- Flat contact between a circuit board and the socket of a UPS, on a battery module that is changed while the UPS runs.
- Two share each pole's 15 A.
- All positions are along the mating axis, from the module's rear wall, plus toward the socket.
- The socket grips a blade 6 wide and 1 thick.
- Fins that keep fingers out end at +15; the tip must stay at least 2.5 mm behind them.
- Signal contacts end at +10 and must part at least 1 mm earlier than this one.
- The blade enters a plastic carrier from behind, through a slot 6.1 x 1.1 that starts at -2 with a 0.3 chamfer.
- Board: front face at -8, 1.6 thick, two 2.2 mm plated holes 4.5 apart across the blade's width.
- Up to 30 N push or pull, which the solder shouldn't carry alone.
- 16,000 a year.

A flat 1 mm profile in this number is a stamping: brass strip, which conducts and solders well, tinned after blanking.

The tip stands at +12. That is 3 mm behind the fins and 2 mm ahead of the signal contacts. Its corners are cut back 1 mm as a lead-in.

Between carrier and board the blade widens to 8 mm, from -2 to -8. These shoulders are trapped: a push lands on the board and a pull on the carrier. After the 0.4 mm corner radii only about 0.2 mm of flat is left on each side to take the pull, so that has to be tested.

Two tails 1.5 mm wide pass through the board and end at -11, 1.4 mm beyond it. Together they have 3 mm², so 7.5 A gives 2.5 A/mm², and 5 A/mm² if one blade carries the whole pole.

CAD program (CadQuery, mm):

```python
"""Power blade. Its shoulders are trapped between carrier and board, so that the solder takes neither push nor pull."""

import cadquery as cq

BLADE_TIP = 12
TAIL_END = 11
CARRIER_BACK = -2
BLADE_W, BLADE_T, BLADE_CORNER = 6, 1, 0.4
SHOULDER_W = 8
TAIL_W = 1.5
BOARD_BACK = 8


def blade_outline(tip):
    """With x toward the socket: lead-in, blade, shoulder, solder tail."""
    edge, shoulder = BLADE_W / 2, SHOULDER_W / 2
    half = [(tip, edge - 1), (tip - 1, edge), (CARRIER_BACK, edge), (CARRIER_BACK, shoulder), (-BOARD_BACK, shoulder), (-BOARD_BACK, edge),
            (-TAIL_END, edge), (-TAIL_END, edge - TAIL_W), (-BOARD_BACK, edge - TAIL_W)]
    return half + [(x, -y) for x, y in reversed(half)]


tip = BLADE_TIP

blade = (
    cq.Workplane("XY")
    .workplane(offset=-BLADE_T / 2)
    .polyline(blade_outline(tip))
    .close()
    .extrude(BLADE_T)
    .edges("|Z")
    .fillet(BLADE_CORNER)
)

result = blade
```
